A gearbox slides onto a drive shaft with its hollow output shaft. One M20 bolt in the shaft's end pulls it home and keeps it there. This part passes the bolt's pull to the gearbox.

- The hollow shaft's end face is flat, 95 mm outside and 70 mm inside. A keyway 20 mm wide and 4.9 mm deep runs out through it from the bore.
- The drive shaft ends 64 mm deeper, so nothing supports the part in the middle.
- Under the bolt's head lies a locking washer of 30.7 mm outside diameter.
- The bolt is tightened to a pull of 20 kN.
- It turns with the shaft at 16 rpm, under a cart, in dust and damp.
- 60 a year.

The part bridges a 70 mm hole, so bending sets its thickness. Across a diameter, half the pull acts on a lever of about 17 mm: 10 kN x 17.2 = 172 N m. A disc 90 mm across and 10 thick, less its hole, has 69 x 10² / 6 = 1,150 mm³ there, which gives 150 MPa as a mean. S355 plate bears that twice over. At the hole's edge the stress is about double the mean, 300 to 350 MPa, and so close to the yield point of 355 MPa. The pull is steady and the steel ductile, so a little yielding there does no harm. It would not bear the full preload of an M20 bolt, so the 20 kN has to be kept to with a torque wrench.

The 90 mm diameter rests on 10 mm of the hollow shaft's face all round, except at the keyway, where about 4 mm is left at the corners, and stays inside its 95 mm edge. The hole is 21 mm for the M20 bolt. A flat disc with one hole is a laser job, and zinc keeps rust out of the joint.

The model, in build123d:

```python
"""Shaft washer. The shaft bolt draws it onto the gearbox's hollow shaft, and that against the drive shaft's shoulder."""

from build123d import *

WEB = 10
HEAVY = 25
WASHER_D = 90
CUT = Mode.SUBTRACT


def rod(d, start, end, *at, plane=Plane.XY, mode=Mode.ADD):
    """Round bosses or holes square to a plane."""
    with Locations(*[plane.location * Pos(u, v, (start + end) / 2) for u, v in at or [(0, 0)]]):
        Cylinder(d / 2, abs(end - start), mode=mode)


def holes(d, *at):
    """Holes through a plate."""
    rod(d, -HEAVY, HEAVY, *at, mode=CUT)


with BuildPart() as washer:
    Cylinder(WASHER_D / 2, WEB)
    holes(21, (0, 0))

result = washer.part
```
